A toy bee's two wings hinge on top of its body. This part covers the hinges and keeps them down. Heights are above the flat deck, x runs forward, y is measured from the centreline.

- Hinge barrels, 3 mm across, lie along x at y = ±12, height 8. Open half-cradles carry them at x = 9.5, 18.4 and 31.6.
- Two bosses, 4.6 mm across with pilots for 2.2 x 8 mm tapping screws, stand at x = 19.5 and 28, y = 0, height 8.5.
- Wing arms leave sideways between x = 19.5 and 30.5. They swing up to 20° above level and must be stopped at about 23°. From 4 to 9 mm outboard of the hinge, an arm's top stands 2.4 mm above its middle plane.
- A drive rod at x = 10.5 to 13.5 rises to height 12.3 as it runs, and to 13.8 when a wing is pushed down to its stop, 5° below level.
- A child pushes a wing up with 5 N, 35 mm from its hinge.
- Quantity: 100,000 a year.

The part has to close six bearings, stop two wings and look like body. One ABS moulding, drawn straight off the deck, does all three.

It is a 1.6 mm shell, 16 mm high, whose roof clears the running rod by about 2 mm, and by 0.6 mm when a wing is pushed down to its stop. Six ribs, 1.2 mm thick, come down to just above the hinge axis with half-bores of 3.2 mm, so each barrel has 0.1 mm of play all round. Two towers drop 2.5 mm over the bosses before the screws bite, which lines the ribs up with the cradles.

Each side has an 11.5 mm opening for the arm. Above it an eave reaches out to y = 19, with its underside 5.65 mm above the hinge, and stops the arm at about 23°. The arm meets its edge 8.7 mm from the hinge, so the push puts 5 x 35 / 8.7 = 20 N on it. Where the eave leaves the roof, 5.2 mm inboard, that gives 20 x 5.2 / 9.9 mm³ = 11 MPa, well within ABS.

The model, in FreeCAD:

```python
"""Saddle."""

import math
import FreeCAD as App
import Part
from FreeCAD import Vector

WALL = 1.6
DRAFT = 0.7
CLEAR = 2.5
BOSS_D = 4.6
WELL_D = 4.6
TUBE_D = 6.8
DECK = 26
WING_HINGE_Y = 12
WING_Z = 18
WING_BARREL = 3
WING_BEARINGS = (18.4, 31.6)
WING_CRADLES = (9.5, *WING_BEARINGS)
WING_PLAY = 0.1
EAVE = (19, 12.35, 2.35)
SADDLE, SADDLE_ROWS = [(5.8, 15.2), (8.2, 16.6), (35, 16.6), (38, 13)], [(DECK + 2, 5.7, 38.1, 16.7), (14, 6, 37.8, 16.4), (10, 8.5, 35, 10)]
SADDLE_SCREWS, SADDLE_SEAT, SADDLE_SPIGOT = (19.5, 28), 17.5, 2.5


def lean(depth, draft=DRAFT):
    return abs(depth) * math.tan(math.radians(draft))


def post(x, y, d, root, tip, draft=DRAFT):
    """A drafted boss or cored hole along z, d across at its tip."""
    height, base, way = abs(tip - root), Vector(x, y, root), Vector(0, 0, tip - root)
    if draft:
        return Part.makeCone(d / 2 + lean(height, draft), d / 2, height, base, way)
    return Part.makeCylinder(d / 2, height, base, way)


def lead_in(x, y, d, mouth, way, size):
    """The chamfer at the mouth of a hole that runs this way along z."""
    return Part.makeCone(d / 2 + size + 0.1, d / 2 - 0.1, size + 0.2, Vector(x, y, mouth - way * 0.1), Vector(0, 0, way))


def pad(x0, x1, y0, y1, root, tip):
    """A drafted rib, block or pocket along z, of these sizes at its tip."""
    wires = []
    for z, more in ((root, lean(tip - root)), (tip, 0)):
        a, b, c, d = x0 - more, x1 + more, y0 - more, y1 + more
        wires.append(Part.makePolygon([Vector(a, c, z), Vector(b, c, z), Vector(b, d, z), Vector(a, d, z), Vector(a, c, z)]))
    return Part.makeLoft(wires, True, True)


def shrunk(points, inset):
    """A clockwise outline, moved inward."""
    out = []
    for a, p, b in zip(points[-1:] + points, points, points[1:] + points[:1]):
        a, p, b = Vector(*a, 0), Vector(*p, 0), Vector(*b, 0)
        u, v = (p - a).normalize(), (b - p).normalize()
        k = inset / (1 + u.dot(v))
        out.append((p.x + (u.y + v.y) * k, p.y - (u.x + v.x) * k))
    return out


def mirrored(half):
    return list(half) + [(x, -y) for x, y in reversed(half) if y]


def level(half, z, inset):
    """A level outline, the same on both sides."""
    points = [Vector(x, y, z) for x, y in shrunk(mirrored(half), inset)]
    return Part.makePolygon(points + points[:1])


def lobe(levels, inset=0, lift=0):
    return Part.makeLoft([level(half, z + lift, inset) for z, half in levels], True, True)


def scaled(plan, rows):
    """The plan, stretched to each row."""
    levels, x0, x1, widest = [], plan[0][0], plan[-1][0], max(y for _, y in plan)
    for z, rear, front, half in rows:
        levels.append((z, [(rear + (x - x0) * (front - rear) / (x1 - x0), y * half / widest) for x, y in plan]))
    return levels


def both(*solids):
    """The solids and their mirror images on the other flank."""
    return [*solids, *(s.mirror(Vector(0, 0, 0), Vector(0, 1, 0)) for s in solids)]


def clipped(solids, inside):
    """What lies within a form, of bosses and ribs that run out into a wall."""
    return [part for solid in solids for part in solid.common(inside).Solids]


def hinge_bores():
    return both(Part.makeCylinder(WING_BARREL / 2 + WING_PLAY, WING_CRADLES[-1] - WING_CRADLES[0] + 2, Vector(WING_CRADLES[0] - 1, WING_HINGE_Y, WING_Z), Vector(1, 0, 0)))


def saddle_form(depth=0):
    return lobe(scaled(SADDLE, SADDLE_ROWS), depth, depth)


def arm_notches():
    return both(pad(WING_BEARINGS[0] + 0.85, WING_BEARINGS[1] - 0.85, 11, 40, DECK + 1, EAVE[1]))


def make_saddle():
    """Drawn upside down: the deck is at z = 26, and a height above it is 26 - z. Its towers find the deck's bosses, and its ribs then cap the wings' cradles."""
    mid, skirt = saddle_form(WALL / 2), SADDLE_SEAT + SADDLE_SPIGOT
    saddle = saddle_form().common(Part.makeBox(60, 60, DECK, Vector(-10, -30, 0)))
    saddle = saddle.fuse(both(pad(WING_BEARINGS[0] + 1.2, WING_BEARINGS[1] - 1.2, 9, EAVE[0], EAVE[1], EAVE[1] - EAVE[2]))).removeSplitter()  # eaves that stop the wings
    saddle = saddle.cut([saddle_form(WALL), *arm_notches()]).removeSplitter()

    ribs = both(*(pad(x - 0.6, x + 0.6, WING_HINGE_Y - 4, 20, 4, WING_Z - WING_PLAY) for x in WING_CRADLES))
    towers = [post(x, 0, TUBE_D + 0.2, 4, skirt) for x in SADDLE_SCREWS]
    saddle = saddle.fuse(clipped(ribs + towers, mid)).removeSplitter()

    holes = hinge_bores()
    for x in SADDLE_SCREWS:
        holes += [post(x, 0, BOSS_D + 0.2, skirt + 1, SADDLE_SEAT), lead_in(x, 0, BOSS_D + 0.3, skirt, -1, 0.5)]
    saddle = saddle.cut(holes)
    saddle = saddle.cut([post(x, 0, WELL_D, 4, SADDLE_SEAT - WALL) for x in SADDLE_SCREWS])
    saddle = saddle.cut([post(x, 0, CLEAR, 4, SADDLE_SEAT + 1, 0) for x in SADDLE_SCREWS])
    return saddle.removeSplitter()


result = make_saddle()
Part.show(result)
```
